- A battery pod of a submersible is closed by a domed steel nose, drawn on by one central bolt. This part carries the bolt's head and seal at the middle of the nose.
- Nose: 8 mm thick, with a round opening made to suit, 50 mm at most. The joint must be watertight and carry the bolt's pull.
- Bolt: M12, head 18 mm across flats, tightened to 40 N m.
- Under the head lies a bonded sealing washer, 22 mm outside.
- Sea outside at 2.5 MPa, dry battery space inside.
- The sealing face must stand at least 3 mm proud of the nose.
- Needed: 4 a year.

The bolt pulls with about 40 / (0.2 × 0.012) = 16.7 kN, and the washer needs a flat, smooth face. The nose's own formed surface is not true enough for that, so a solid boss goes through it.

It is a slice of 40 mm S355 bar, which welds readily to the nose. Both ends are faced in the lathe and the hole is drilled; the outside stays as bought. At 25 mm long it can stand 5 mm proud outside, above the weld, and 12 mm inside, so it can be welded on both sides. Over the 8 mm wall the pull gives 16,700 / (π × 40 × 8) = 17 MPa of shear.

The face is 38 mm across inside its 1 mm chamfer, wide enough for the 22 mm washer. The hole is 12.5 mm, close to the bolt, so that the washer stays centred over it.

The model, in CadQuery:

```python
"""Nose boss."""

import cadquery as cq

SMALL_BOSS_D, SMALL_BOSS_H = 40, 25  # for a connector, a valve or a bolt through a pressure wall
NOSE_BOSS_HOLE = 12.5

result = (
    cq.Workplane("XY")
    .circle(SMALL_BOSS_D / 2)
    .extrude(SMALL_BOSS_H)
    .faces(">Z")
    .edges()
    .chamfer(1)
    .faces(">Z")
    .workplane()
    .hole(NOSE_BOSS_HOLE)
)
```
